This tube joins the ends of a 4.4 kW servo motor and holds its wound steel core. Depths run back from the mounting face. The front flange meets it at 21 mm with a 174 mm bore, 6.3 mm deep; the rear shield at 143 mm with a 166 mm spigot, 6 mm long. M8 screws at (82, 45) and its quarter turns close both watertight joints, and 4 mm dowels clock them at (83, -45) in front and (-83, 45) behind. The core, 165.25 mm across, fills 36 to 116 mm, reacts 70 N m and must stay tight at 100 °C. A live ring, 160 mm across, lies at 130 to 133 mm. On the +x side a 42 mm square connector box, centred at 112 mm, needs a flat 87.5 mm from the axis, M3 threads on a 31.75 mm square, an M4 earth point and a lead outlet. The flange is 180 mm square; stay behind it. Yearly need: 20,000.

The section is the same over the whole length, so it is extruded in 6063-T6, sawn, and turned only where it fits something. The M8 screws lie 93.5 mm from the axis, outside the round wall's 90 mm radius, so 20 mm wide ribs carry their threads, 22 mm deep.

The core's seat is bored to 165 mm. The 0.25 mm interference falls to about 0.1 mm at 100 °C, because aluminium grows more than steel, and still holds far more than 70 N m. A 1 mm shoulder at 116 mm stops the core, and a wider mouth in front lets it drop in without touching early.

The front spigot carries a groove for a 2 mm O-ring. The rear bore of 166 mm runs on past the live ring, which leaves 3 mm of air or resin round it. The pad for the box is milled 2.5 mm into the round, leaving 5 mm of wall round the core and 4.5 mm round the rear bore.

CAD program (CadQuery, mm):

```python
"""Housing. z = 0 is the motor's mounting face and z runs forward, so depths behind it are negative."""

import math
import cadquery as cq

NOSE = 0.5  # radius in turned inside corners
LEAD_IN = 0.5  # chamfer on bores, spigots and shoulders
SLIP = 0.08  # play of a spigot, on its diameter
GROOVE_W = 2.7
GROOVE_DEPTH = 1.6
SPIGOT_H, GROOVE_FROM = 6, 1.5
PITCH = {3: 0.5, 4: 0.7, 6: 1, 8: 1.25, 12: 1.75}
CORNER_D = 222
CLAMP_AT = (82, 45)
CLAMP_M = 8
FRONT_REGISTER_D = 174  # takes the housing's spigot
FRONT_Z, REAR_Z = -21, -143
BODY_R, RIB_W, RIB_EDGE, RIB_ROOT, CHANNEL_ROOT = 90, 20, 1.5, 2, 6
RAW_BORE, STATOR_D, REGISTER_D, SEAT_MOUTH_Z = 163, 165, 166, -31
CLAMP_THREAD = 22
DOWEL_AT = (83, -45)
DOWEL_D = 4
DOWEL_L = 12
DOWEL_PROUD = 4
DOWEL_PRESS = 0.02
PAD_X, PAD_L, BOX_Z = 87.5, 43, -112
OUTLET_AT, OUTLET_D = (-3.5, -122.3), 12  # y, z
EARTH_AT, EARTH_M = (9, -119.5), 4  # y, z
SHEET, SHEETS, STACK_FRONT = 0.5, 160, -36
STACK = SHEET * SHEETS
STACK_REAR = STACK_FRONT - STACK
OUTER_CHEEK = (1.8, 36, 14.5)
BOARD_Z = STACK_REAR - OUTER_CHEEK[2]
POWER = dict(side=41.3, thick=4.5, holes=31.75, thread=34.9, height=24, rear=30)  # size 22, 1 3/8-18 UNEF
SHELL_M = 3
BOX_W = 42


def lean(depth, degrees):
    return depth * math.tan(math.radians(degrees))


def square(side):
    return [(x, y) for x in (-side / 2, side / 2) for y in (-side / 2, side / 2)]


def section(points):
    """A closed outline through (a, b) or (a, b, corner radius)."""
    sketch = cq.Sketch().polygon([p[:2] for p in [*points, points[0]]])
    for p in points:
        if len(p) > 2:
            corner = cq.selectors.NearestToPointSelector((p[0], p[1], 0))
            sketch = sketch.vertices(corner).fillet(p[2]).reset()
    return cq.Workplane("XZ").placeSketch(sketch)


def turned(points):
    return section(points).revolve(360, (0, 0, 0), (0, 1, 0))


def tapped_hole(size, thread):
    """Blind tapped hole along -z: thread, tap drill, drill point."""
    core, deep = (size - PITCH[size]) / 2, thread + 2.5 * PITCH[size]
    return turned([(0, 0), (size / 2, 0), (size / 2, -thread), (core, -thread), (core, -deep), (0, -deep - lean(core, 20))])


def plain_hole(d, deep):
    return turned([(0, 0), (d / 2, 0), (d / 2, -deep), (0, -deep - lean(d / 2, 20))])


def from_front(hole, point, z):
    return hole.translate((*point, z))


def from_back(hole, point, z):
    return hole.rotate((0, 0, 0), (1, 0, 0), 180).translate((*point, z))


X, Y = CLAMP_AT
CLAMPS = [(X, Y), (-Y, X), (-X, -Y), (Y, -X)]
FRONT_DOWEL, REAR_DOWEL = DOWEL_AT, (-DOWEL_AT[0], -DOWEL_AT[1])
BOX_SCREWS = [(y, BOX_Z + z) for y, z in square(POWER["holes"])]


def body(z, height):
    """The round wall with two ribs on each side."""
    rib_at = CLAMP_AT[1]
    reach = lambda e: math.hypot(e.Center().x, e.Center().y)
    aside = lambda e: min(abs(e.Center().x), abs(e.Center().y))
    on_wall = lambda e: abs(reach(e) - BODY_R) < 0.01 and aside(e) > 1
    return (
        cq.Workplane("XY", origin=(0, 0, z))
        .circle(BODY_R)
        .extrude(height)
        .pushPoints([(0, rib_at), (0, -rib_at)])
        .rect(2 * BODY_R, RIB_W)
        .extrude(height)
        .pushPoints([(rib_at, 0), (-rib_at, 0)])
        .rect(RIB_W, 2 * BODY_R)
        .extrude(height)
        .edges("|Z")
        .filter(lambda e: reach(e) > BODY_R + 1)
        .fillet(RIB_EDGE)
        .edges("|Z")
        .filter(lambda e: on_wall(e) and aside(e) > rib_at)
        .fillet(CHANNEL_ROOT)
        .edges("|Z")
        .filter(lambda e: on_wall(e) and aside(e) < rib_at)
        .fillet(RIB_ROOT)
    )


def spigot_path(d, z, way, out):
    """Turned outline of a spigot that rises from the face at z: from its tip to that face and out to radius out."""
    r, tip = (d - SLIP) / 2, z + way * SPIGOT_H
    return [(r - LEAD_IN, tip), (r, tip - way * LEAD_IN), (r, z, NOSE), (out, z)]


def ring_groove(d, z, way):
    a, b = z + way * GROOVE_FROM, z + way * (GROOVE_FROM + GROOVE_W)
    return turned([(d / 2 - GROOVE_DEPTH, a), (d / 2 + 1, a), (d / 2 + 1, b), (d / 2 - GROOVE_DEPTH, b)])


def register_path(d, z, way, deep, inner):
    """Bored outline of a register from its mouth at z, with a 20 degree lead-in for the O-ring."""
    return [(d / 2 + LEAD_IN, z), (d / 2, z + way * 1.4), (d / 2, z + way * deep, NOSE), (inner, z + way * deep)]


SEAT_CORNER = 0.1  # the last lamination's rolled edge clears it, and lies flat on the shoulder
FRONT_SPIGOT_PATH = spigot_path(FRONT_REGISTER_D, FRONT_Z, 1, CORNER_D / 2)
TIP_Z = FRONT_Z + SPIGOT_H
STATOR_SEAT_PATH = [(REGISTER_D / 2 + LEAD_IN, TIP_Z), (REGISTER_D / 2, TIP_Z - LEAD_IN), (REGISTER_D / 2, SEAT_MOUTH_Z + 2), (STATOR_D / 2, SEAT_MOUTH_Z),
                    (STATOR_D / 2, STACK_REAR, SEAT_CORNER), (RAW_BORE / 2 - 1, STACK_REAR)]
REAR_REGISTER_PATH = register_path(REGISTER_D, REAR_Z, 1, BOARD_Z + 5 - REAR_Z, RAW_BORE / 2 - 1)
DOWEL_DEPTH = DOWEL_L - DOWEL_PROUD

housing = body(REAR_Z, TIP_Z - REAR_Z)
housing = housing.cut(cq.Workplane("XY", origin=(0, 0, REAR_Z - 1)).circle(RAW_BORE / 2).extrude(TIP_Z - REAR_Z + 2))
for path in (FRONT_SPIGOT_PATH, STATOR_SEAT_PATH, REAR_REGISTER_PATH):
    housing = housing.cut(turned([*path, (path[-1][0], path[0][1])]))
housing = housing.cut(ring_groove(FRONT_REGISTER_D, FRONT_Z, 1))

clamp_hole = tapped_hole(CLAMP_M, CLAMP_THREAD)
for point in CLAMPS:
    housing = housing.cut(from_front(clamp_hole, point, FRONT_Z)).cut(from_back(clamp_hole, point, REAR_Z))
dowel_hole = plain_hole(DOWEL_D - DOWEL_PRESS, DOWEL_DEPTH + 1)
housing = housing.cut(from_front(dowel_hole, FRONT_DOWEL, FRONT_Z)).cut(from_back(dowel_hole, REAR_DOWEL, REAR_Z))

# pad for the connector box, with its screw holes, the earth point and the lead outlet
housing = housing.cut(
    cq.Workplane("YZ", origin=(PAD_X, 0, BOX_Z)).rect(BOX_W + 4, PAD_L).extrude(BODY_R - PAD_X + 1)
)
for points, d in ((BOX_SCREWS, SHELL_M), ([EARTH_AT], EARTH_M), ([OUTLET_AT], OUTLET_D)):
    housing = housing.cut(cq.Workplane("YZ", origin=(PAD_X, 0, 0)).pushPoints(points).circle(d / 2).extrude(-12))

result = housing
```
